Three live output terminals need an insulating support above an earthed steel pan: 240 V between phases, 30 A each, 1,500 a year.

Datum: pan surface, midway between two M5 bolts at x ±70, y 0. The terminals are lugs 15 mm wide at x -40, 0 and 40, running from y -14.5 to 15.5, undersides 24 above the pan. Each is clamped by an M5 screw at y 8.5 into a bought brass hexagon insert, 9 across flats and 8 long, flush with the lug's seat. The same screw holds a fuse clip on top of the lug, its foot 15 mm wide too; the fuse runs out toward +y, its underside 33 above the pan. Tightening a wire or the screw must not turn a lug or a clip.

Spacings: 19 mm through air and 32 mm over surfaces between phases; 12.7 mm to the pan. Neighbours leave y -30 to 30 and x ±85 free up to 40 above the pan, except for the pan's own two M5 screws at x ±71, y -22, whose heads are 9.5 mm wide and end 4.9 above it. The lugs run warm, and the joints must stay tight for years.

Warm, clamped terminals rule out a plastic that softens, so this is bakelite, compression-moulded round its inserts. Each screw pulls lug against brass, and the moulding carries none of that clamping load.

The body is a hollow plinth 125 x 44 mm with a 4 mm deck, open below in three cells to keep the walls even. Under each insert a 16 mm boss adds 4 mm, so the 8 mm insert is held along its length. Its lower end is still 16 mm above the pan.

The lugs are 25 mm apart, enough through air but short of 32 over the surface. Two barriers between the poles therefore rise 16 mm above the deck and stand 3 mm past both ends of the base, which lengthens the way round them too.

Ribs 5.5 mm high, 15.2 mm apart, keep each lug and its clip from turning. Low ears take the bolts in 5.5 mm holes. Draft is 1°.

The model, in CadQuery:

```python
"""Load base."""

import math

import cadquery as cq

M5_CLEAR = 5.5
PITCH = 40  # from pole to pole
POLES = (-PITCH, 0, PITCH)
HEAD_Y = 229.5
BASE_W, BASE_H, DECK, WALL, BARRIER_H, EAR_X, EAR_H, DRAFT = 3 * PITCH + 5, 24, 4, 3, 16, 70, 5, 1
BARRIER_OUT = 3
INSERT_FLATS, INSERT_L, BOSS_D = 9, 8, 16  # every terminal is clamped on a brass insert, metal to metal
TERMINAL_Y = 34
JAW_SPAN = 37
FUSE_Y = HEAD_Y - TERMINAL_Y - JAW_SPAN / 2
LOAD_Y, LOAD_BASE_Y = FUSE_Y - JAW_SPAN / 2, 150
LUG_W = 15
KEY_H = 5.5


def terminal_insert():
    """Hexagon with a waist; it hangs under z = 0."""
    waist = (
        cq.Workplane("XY", origin=(0, 0, -INSERT_L / 2 - 1.25))
        .circle(BOSS_D / 2)
        .circle((INSERT_FLATS - 1.5) / 2)
        .extrude(2.5)
    )
    return (
        cq.Workplane("XY", origin=(0, 0, -INSERT_L))
        .polygon(6, INSERT_FLATS / math.cos(math.pi / 6))
        .extrude(INSERT_L)
        .cut(waist)
    )


def with_inserts(moulding, places):
    """The moulding with a boss under its deck round each insert."""
    for x, y, z in places:
        under_deck = cq.Plane(origin=(x, y, z - DECK), xDir=(1, 0, 0), normal=(0, 0, -1))
        boss = cq.Workplane(under_deck).circle(BOSS_D / 2).extrude(INSERT_L - DECK, taper=DRAFT)
        moulding = moulding.union(boss).cut(terminal_insert().translate((x, y, z)))
    return moulding


def rounded_blocks(width, length, radius, height, xs=(0,), z=0):
    """Drafted blocks with rounded corners, one at each x."""
    outline = (
        cq.Sketch()
        .push([(x, 0) for x in xs])
        .rect(width, length)
        .reset()
        .vertices()
        .fillet(radius)
    )
    return cq.Workplane("XY", origin=(0, 0, z)).placeSketch(outline).extrude(height, taper=DRAFT)


def moulded_base(length):
    """A hollow plinth with a cell under each pole and barriers between them."""
    plinth = rounded_blocks(BASE_W, length, 4, BASE_H)
    ears = cq.Workplane("XY").slot2D(2 * EAR_X + 16, 16).extrude(EAR_H, taper=DRAFT)
    # the two between the poles stand out beyond both ends
    barriers = rounded_blocks(
        WALL + 1, length + 2 * BARRIER_OUT, 1.5, BASE_H + BARRIER_H, xs=(-PITCH / 2, PITCH / 2)
    )
    cells = rounded_blocks(PITCH - WALL, length - 2 * WALL - 1, 2, BASE_H - DECK, xs=POLES)
    end_barriers = rounded_blocks(
        WALL, length - 8, 1, BARRIER_H, xs=(-1.5 * PITCH, 1.5 * PITCH), z=BASE_H
    )
    ear_holes = (
        cq.Workplane("XY")
        .pushPoints([(EAR_X, 0), (-EAR_X, 0)])
        .circle(M5_CLEAR / 2)
        .extrude(BASE_H, both=True)
    )
    return plinth.union(ears).union(barriers).cut(cells).union(end_barriers).cut(ear_holes)


def ribs(width, length, *places, high=1.5):
    """Pairs of ribs that locate a lug of this width and the fuse clip on it."""
    offset = (width + 0.2 + 2) / 2
    return (
        cq.Workplane("XY")
        .pushPoints([(x + side * offset, y) for x, y in places for side in (-1, 1)])
        .rect(2, length)
        .extrude(high, taper=DRAFT)
    )


LOAD_BASE_L = 44
LOAD_INSERTS = [(x, LOAD_Y - LOAD_BASE_Y, BASE_H) for x in POLES]

base = moulded_base(LOAD_BASE_L).union(
    ribs(LUG_W, 29, *[(x, 0) for x in POLES], high=KEY_H).translate((0, 0, BASE_H))
)

result = with_inserts(base, LOAD_INSERTS)
```
